Yours is the lower half of a toy quadcopter's airframe, on which it stands. Take mm from the floor under the middle, front +x. The upper half meets it at z 15.4: a 66 x 42 tray centred at x 3 with 26-radius scallops round the motors at (±36, ±36), and 4.4 wide arms to 9 mm pods ending at z 11. Barbs on those arms at radius 35.9 face up at z 17.4; its screw bosses end at z 9.7, at (9, ±17). Motors end at z 3 and need backing while propellers are pressed on. A 42 x 25 cell, underside z 9.85, drops out below; its plug sits at x 26.5. The door closes against z 8.7, hooks over x -25.7 and screws at (33.2, 0). The 3.5 power button is at (-5, -16.5). A driver reaches two of the dome's screws from below, at (4.1, ±16.5). Each arm carries its motor's two 0.7 leads, and an LED strip's two 0.55 leads pass the left wall at x -5, z 14.1. The tray's scallops hug the ducts of a foam disc and so centre it. Loads: 50 N on the dome, 24 N on one foot. 100,000 a year.

The feet, the battery bay and the lower arms come out of one tool, in injection-moulded ABS with 1 mm walls.

Under each motor a cup with a 7.1 mm bore runs down to the floor and is the foot. Its ledge lies at z 2.8, 0.2 mm below the can, so it doesn't strain the motor but backs it when a propeller is pushed on. A 1 mm web under each arm ties the cup to the belly's floor.

Spring loops rise beside each arm and catch the barbs with 0.1 mm of play. The arm's walls stop either side of them so that they can bend. Two tongues at each arm's root stand 1.6 mm up inside the upper shell and lock the joint against spreading.

The battery's opening weakens the floor, so ribs round its corners stiffen it and locate the cell. The door's screw gets a boss for a brass insert, fitted from above so that the screw draws it against the floor.

The model, in CadQuery:

```python
"""Belly."""

from math import cos, hypot, radians, sin, tan
import cadquery as cq

ROTOR_PITCH = 72  # between neighbouring rotors
ROTOR_R = hypot(ROTOR_PITCH, ROTOR_PITCH) / 2
ARMS = {"front left": 45, "rear left": 135, "rear right": 225, "front right": 315}
WALL = 1
DRAFT = 1
SCREW_CLEAR = 1.6
SLIT_X, SLIT_W = -5, 1.6  # the way of the strip's lead
MOTOR_L = 16
MOTOR_TOP = 19
MOTOR_REAR = MOTOR_TOP - MOTOR_L
SEAM = 15.4
FLOOR = 8.7
TRAY, TRAY_X, TRAY_CORNER = (66, 42), 3, 3  # its size and middle: the nose is longer, for the battery's plug
TRAY_SCALLOP = 26  # its corners hug the ducts' walls, which centres the disc
ARM_W = 4.4
ARM_BOTTOM = 12.2
ARM_ROOT = 21
POD_R, POD_JOINT = 4.5, 11
CUP_BORE, CUP_PLAY, CUP_LEAD_IN, FOOT_R = 7.1, 0.2, 0.35, 3.4
CHEEK_TOP, CHEEK_ANGLE, CHEEK_WALL = 13.6, 70, 1.1
GUSSET = [(11.5, ARM_BOTTOM), (6.4, 8.2)]  # inward from the rotor's axis, and height
ARM_KEEL = 1  # a web under each arm ties the foot to the belly's floor
ARM_HEEL = (29, 32)  # the lower arm's channel leaves the belly at the floor's level and rises between these radii
TONGUE, TONGUE_Y, TONGUE_TOP = (1, 1.2), 2, 17  # at each arm's root two tongues lock the belly into the frame
LATCH_R = ROTOR_R - 15
LATCH_W, LATCH_EYE, LATCH_CATCH, LATCH_TOP = 4.2, 1.6, 17.4, 18.6
BARB, LATCH_PLAY = 0.35, 0.1
POST_R = 17
POST_ANGLES = (76, 180, 284)
BELLY_SCREWS = [(9, 17), (9, -17)]
CELL = (42, 25, 7.5)  # pouch 752540 with its protection board
CELL_PLAY = 0.4
DRIVER_HOLE = 3.2
BAY_X, BAY_Y, BAY_RIB_TOP = CELL[0] / 2 + CELL_PLAY, CELL[1] / 2 + CELL_PLAY, 12.8
BAY_CORNER, BAY_CORNER_RIB = 1.5, (3.6, 6.4)  # a rib round each corner of the opening stiffens it and locates the cell
FLOOR_VENT_W, FLOOR_VENTS = 3, [(-6, 17, 14), (-12, -17, 5)]  # beside the bay: x, y and length
BAY_NOSE, BAY_THROAT = 30.3, 7.5  # the opening runs on under the battery's plug
BAY_TAIL, BAY_NECK = -25.7, 7.2  # and back for the door's hook
DOOR_SCREW, DOOR_SCREW_CLEAR = (33.2, 0), 1.8  # captive M1.6 in a brass insert, since the door is opened for each charge
INSERT_D, INSERT_L, INSERT_BOSS = 2.6, 3, 5.2
INSERT_TOP = FLOOR + WALL + INSERT_L  # it goes in from above, so that the screw draws it against the floor
SWITCH_AT = (-5, -16.5)
SWITCH_BUTTON = 3.5
PILOT_LEAD_IN = 0.35


def polar(radius, angle):
    return radius * cos(radians(angle)), radius * sin(radians(angle))


def lean(height, angle=DRAFT):
    return height * tan(radians(angle))


def level(z):
    return cq.Workplane("XY", origin=(0, 0, z))


def round_arms(part):
    """The part, drawn along +x, repeated at each arm."""
    parts = cq.Workplane()
    for angle in ARMS.values():
        parts = parts.union(part.rotate((0, 0, 0), (0, 0, 1), angle))
    return parts


POSTS = [polar(POST_R, angle) for angle in POST_ANGLES]
LEFT_POST, REAR_POST, RIGHT_POST = POSTS


def drafted(outline, start, end, angle=DRAFT):
    """The outline drawn from one height to another, narrowing as it goes."""
    return level(start).placeSketch(outline).extrude(end - start, taper=angle)


def pin(d, start, end, angle=DRAFT):
    """A round boss or core pin of diameter d at its free end."""
    return (
        cq.Workplane("XZ")
        .polyline([(0, start), (d / 2 + lean(abs(end - start), angle), start), (d / 2, end), (0, end)])
        .close()
        .revolve(360, (0, 0), (0, 1))
    )


def funnel(d, mouth, inward, size=PILOT_LEAD_IN):
    """The lead-in of a bore of diameter d whose mouth lies at that height; inward is 1 if the bore runs up from it."""
    return pin(d - 0.2, mouth, mouth + inward * (size + 0.1), 45)


def rounded(length, width, radius):
    return cq.Sketch().rect(length, width).vertices().fillet(radius)


def tray_outline(grow=0):
    return (
        cq.Sketch()
        .push([(TRAY_X, 0)])
        .rect(TRAY[0] + 2 * grow, TRAY[1] + 2 * grow)
        .reset()
        .push([polar(ROTOR_R, angle) for angle in ARMS.values()])
        .circle(TRAY_SCALLOP - grow, mode="s")
        .reset()
        .vertices()
        .fillet(TRAY_CORNER + grow)
    )


def gusset(inset):
    """The lower half of an arm along +x with its web down to the foot, or with an inset the wire way in it."""
    (knee, knee_z), (shin, shin_z) = GUSSET
    root, half = ARM_ROOT - 2 * inset, ARM_W / 2 - inset
    side = [
        (root, SEAM),
        (root, FLOOR + inset),
        (ARM_HEEL[0] - inset / 2, FLOOR + inset),
        (ARM_HEEL[1] - inset / 2, knee_z + inset),
        (ROTOR_R - knee + inset / 4, knee_z + inset),
        (ROTOR_R - shin + inset, shin_z + inset / 2),
        (ROTOR_R - shin + inset + lean(shin_z - inset), inset),
        (ROTOR_R, inset),
        (ROTOR_R, SEAM),
    ]
    section = (
        cq.Workplane("YZ", origin=(root, 0, 0))
        .polyline([(-half, SEAM), (lean(SEAM, 0.6) - half, 0), (half - lean(SEAM, 0.6), 0), (half, SEAM)])
        .close()
        .extrude(ROTOR_R)
    )
    return (
        cq.Workplane("XZ")
        .polyline(side)
        .close()
        .extrude(half, both=True)
        .faces("<Z")
        .edges("|Y")
        .edges("<X")
        .fillet(2.9 - inset)
        .intersect(section)
    )


def cap_room():
    """What the pod's cap takes above the cup."""
    return pin(2 * POD_R + 0.1, SEAM, POD_JOINT)


def latch_gaps():
    """The arm's walls stop either side of each latch, so that it can spring."""
    gap = drafted(rounded(LATCH_W + 2.2, ARM_W + 0.1, 0.05), SEAM, ARM_BOTTOM + WALL, 0.6)
    return gap.translate((LATCH_R, 0, 0))


def latch_eyes():
    eye = drafted(rounded(LATCH_EYE + 0.1, 2, 0.1), ARM_BOTTOM, LATCH_CATCH + LATCH_PLAY, 0.6)
    return eye.translate((LATCH_R, ARM_W / 2 + 0.9, 0)).mirror("XZ", union=True)


def latches():
    """A springy loop on each side of the arm, with a lead-in at its top."""
    inner, outer = ARM_W / 2 + 0.05, ARM_W / 2 + WALL + 0.2
    profile = [
        (inner - 0.5, ARM_BOTTOM),
        (outer - 0.05, ARM_BOTTOM),
        (outer, SEAM),
        (outer - 0.04, LATCH_TOP),
        (inner + BARB, LATCH_TOP),
        (inner + 0.03, LATCH_CATCH + 0.6),
        (inner, SEAM),
        (inner - 0.5, SEAM),
    ]
    side = [(LATCH_W / 2 - 0.05, ARM_BOTTOM), (LATCH_W / 2, SEAM), (LATCH_W / 2 - 0.1, LATCH_TOP)]
    width = (
        cq.Workplane("XZ", origin=(LATCH_R, 0, 0))
        .polyline(side + [(-x, z) for x, z in reversed(side)])
        .close()
        .extrude(ARM_W, both=True)
    )
    return (
        cq.Workplane("YZ", origin=(LATCH_R, 0, 0))
        .polyline(profile)
        .close()
        .extrude(LATCH_W, both=True)
        .intersect(width)
        .mirror("XZ", union=True)
    )


def root_tongues():
    """Ribs on the belly's wall either side of the wire way, whose bevelled tops stand inside the frame's skirt."""
    face, (thickness, width), foot = ROTOR_R - TRAY_SCALLOP - WALL, TONGUE, FLOOR + WALL
    profile = [
        (face - thickness - lean(TONGUE_TOP - foot), foot),
        (face + WALL / 2, foot),
        (face + WALL / 2, SEAM),
        (face, SEAM),
        (face - 0.03, TONGUE_TOP - 0.5),
        (face - 0.45, TONGUE_TOP),
        (face - thickness, TONGUE_TOP),
    ]
    side = [(width / 2 + lean(TONGUE_TOP - foot, 0.6), foot), (width / 2, TONGUE_TOP)]
    rib = (
        cq.Workplane("YZ", origin=(0, TONGUE_Y, 0))
        .polyline(side + [(-y, z) for y, z in reversed(side)])
        .close()
        .extrude(ROTOR_R)
    )
    return (
        cq.Workplane("XZ")
        .polyline(profile)
        .close()
        .extrude(ARM_W, both=True)
        .intersect(rib)
        .mirror("XZ", union=True)
    )


def belly_arm():
    length = ROTOR_R - POD_R - ARM_ROOT
    keel = drafted(rounded(length, ARM_KEEL + 2 * lean(ARM_BOTTOM - FLOOR), 0.3), ARM_BOTTOM, FLOOR)
    cup = (
        cq.Workplane("XZ")
        .polyline([(0, 0), (FOOT_R, 0), (POD_R, MOTOR_REAR - 0.5), (POD_R + 0.13, POD_JOINT), (0, POD_JOINT)])
        .close()
        .revolve(360, (0, 0), (0, 1))
        .faces("<Z")
        .edges()
        .fillet(1)
    )
    cheeks = (  # cheeks that centre the cap
        cq.Workplane("XZ")
        .polyline([
            (POD_R - 0.5, POD_JOINT - 3),
            (POD_R + CHEEK_WALL, POD_JOINT - 0.5),
            (POD_R + CHEEK_WALL + 0.06, CHEEK_TOP),
            (POD_R - 0.5, CHEEK_TOP),
        ])
        .close()
        .revolve(2 * CHEEK_ANGLE, (0, 0), (0, 1))
        .rotate((0, 0, 0), (0, 0, 1), 180 - CHEEK_ANGLE)
    )
    return (
        gusset(0)
        .union(keel.translate((ARM_ROOT + length / 2, 0, 0)))
        .union(cup.union(cheeks).translate((ROTOR_R, 0, 0)))
        .union(latches())
        .cut(latch_eyes())
    )


def belly_room():
    cup_room = (
        cap_room()
        .union(pin(CUP_BORE, POD_JOINT, MOTOR_REAR - CUP_PLAY, 0.5))  # its ledge backs the motor while the propeller is pressed on
        .union(pin(2 * (FOOT_R - WALL), MOTOR_REAR - CUP_PLAY, WALL, 12))
        .union(funnel(CUP_BORE + 0.15, POD_JOINT, -1, CUP_LEAD_IN))
        # gathers the leads into their way
        .union(pin(ARM_W - 2 * WALL - 0.4, POD_JOINT, POD_JOINT - 1.5, 30).translate((-CUP_BORE / 2, 0, 0)))
    )
    arm_room = gusset(WALL).union(latch_gaps()).union(cup_room.translate((ROTOR_R, 0, 0)))
    notch_h = 2.4
    notch = (  # notch for the strip's lead
        cq.Workplane("XY", origin=(SLIT_X, TRAY[1] / 2 - WALL / 2, SEAM - notch_h / 2))
        .box(SLIT_W + 0.6, 2, notch_h)
    )
    return (
        drafted(tray_outline(-WALL), SEAM, FLOOR + WALL)
        .union(round_arms(arm_room))
        .cut(round_arms(root_tongues()))
        .union(notch)
    )


belly = (
    drafted(tray_outline(), SEAM, FLOOR)
    .faces("<Z")
    .edges()
    .fillet(0.5)
    .union(round_arms(belly_arm()))
    .cut(belly_room())
    .union(round_arms(root_tongues()))
)

length, width = BAY_CORNER_RIB
bay_ribs = (
    drafted(rounded(length, width, 0.3), FLOOR + WALL, BAY_RIB_TOP, 0.6)
    .translate((BAY_X + WALL + 0.2 - length / 2, BAY_NECK + 1.2 + width / 2, 0))
    .mirror("XZ", union=True)
    .mirror("YZ", union=True)
    .intersect(drafted(tray_outline(-WALL / 2), SEAM, FLOOR))
    .cut(drafted(rounded(2 * BAY_X + 0.2, 2 * BAY_Y + 0.2, BAY_CORNER), BAY_RIB_TOP, FLOOR))
)
belly = belly.union(bay_ribs)
belly = belly.union(pin(INSERT_BOSS - 0.2, FLOOR + WALL, INSERT_TOP).translate((*DOOR_SCREW, 0)))

# the battery's opening, vents, and holes for the button, the screws and the driver of the dome's screws
opening = drafted(rounded(2 * BAY_X, 2 * BAY_Y, BAY_CORNER), FLOOR, FLOOR + WALL, 0)
for end, half, corner in ((BAY_NOSE, BAY_THROAT, 3.5), (BAY_TAIL, BAY_NECK, 0.4)):
    opening = opening.union(
        drafted(rounded(abs(end), 2 * half, corner), FLOOR, FLOOR + WALL, 0).translate((end / 2, 0, 0))
    )
holes = level(FLOOR)
for x, y, length in FLOOR_VENTS:
    holes = holes.pushPoints([(x, y)]).slot2D(length, FLOOR_VENT_W)
holes = (
    holes.pushPoints([SWITCH_AT])
    .circle(SWITCH_BUTTON / 2 + 0.55)
    .pushPoints([LEFT_POST, RIGHT_POST])
    .circle(DRIVER_HOLE / 2)
    .pushPoints(BELLY_SCREWS)
    .circle(SCREW_CLEAR / 2)
    .pushPoints([DOOR_SCREW])
    .circle(DOOR_SCREW_CLEAR / 2)
    .extrude(WALL)
)
belly = belly.cut(opening).cut(holes)
belly = belly.cut(pin(INSERT_D, INSERT_TOP, FLOOR + WALL, 0).translate((*DOOR_SCREW, 0)))
belly = belly.cut(funnel(DOOR_SCREW_CLEAR, FLOOR, 1).translate((*DOOR_SCREW, 0)))

result = belly
```
